- Joins the two halves of a toy robot's claw and looks like a black rivet on its upper face.
- Eight per toy: 800,000 a year.
- Datum: the upper face, z = 0, with the hole's axis upright.
- Upper half: a through hole, 2.4 mm at the face and 2.25 mm at z = -7.
- Lower half: a blind hole from z = -7 to -12.6, flared to 2.46 mm at its mouth, 2.06 mm at z = -7.2 and 1.94 mm at its end.
- Both halves are ABS, painted silver.
- The nearest edge of the upper face lies 2.7 mm from the axis and has a 0.4 mm bevel, so the flat ends 2.28 mm from the axis.
- Worst load: a child pulls one head with 70 N.
- It is never taken out again.

A rivet look, a permanent joint and 800,000 a year point to a small moulding in black ABS, which cements well to the claw's ABS and needs no paint. The lower hole must be kept free of the claw's paint.

The head is 4.7 mm across and 1.9 mm high, domed. At the nearest edge its rim passes the flat by 2.35 - 2.28 = 0.07 mm and hangs over the bevel, which leaves a gap too fine for a fingernail. It covers the wide mouth of the hole.

The shank tapers from 2.14 mm under the head to 2.0 mm at z = -7, so it passes the upper half freely and fits closely in the lower. It ends at z = -11.6, which leaves 1 mm below the tip for surplus cement. The tip is chamfered to find the second hole.

A 70 N pull gives 70/3.14 = 22 MPa in the shank. The cement on about 4.1 mm of length, 25 mm², sees 2.8 MPa, which needs a pull test. The gate is at the head's rim.

CAD program (FreeCAD, mm):

```python
"""Claw pin."""

import FreeCAD as App
import Part
from FreeCAD import Vector
from math import atan2, cos, sin, tan

CLAW_DEPTH = 7
CLAW_PIN_D = 2
CLAW_PIN_HEAD = 4.7


r, head, tip = CLAW_PIN_D / 2, CLAW_PIN_HEAD / 2, -CLAW_DEPTH - 4.6

# The rounded upper edge of the head
radius = 2
corner = Vector(head - 0.3, 0, 1.9)
turn = atan2(1.9, 0.3)
reach = radius * tan(turn / 2)
start = corner + Vector(cos(turn), 0, -sin(turn)) * reach
end = corner - Vector(reach, 0, 0)
middle = end + Vector(sin(turn / 2), 0, cos(turn / 2) - 1) * radius

# Half section in the XZ plane, to be revolved about z
sides = Part.makePolygon([
    end,
    Vector(0, 0, 1.9),
    Vector(0, 0, tip),
    Vector(r - 0.25, 0, tip),
    Vector(r - 0.045, 0, tip + 0.3),
    Vector(r, 0, -CLAW_DEPTH),
    Vector(r + 0.07, 0, 0),
    Vector(head, 0, 0),
    start,
])
rounding = Part.Arc(start, middle, end).toShape()
half_section = Part.Face(Part.Wire(sides.Edges + [rounding]))
pin = half_section.revolve(Vector(0, 0, 0), Vector(0, 0, 1), 360)

result = pin
Part.show(result)
```
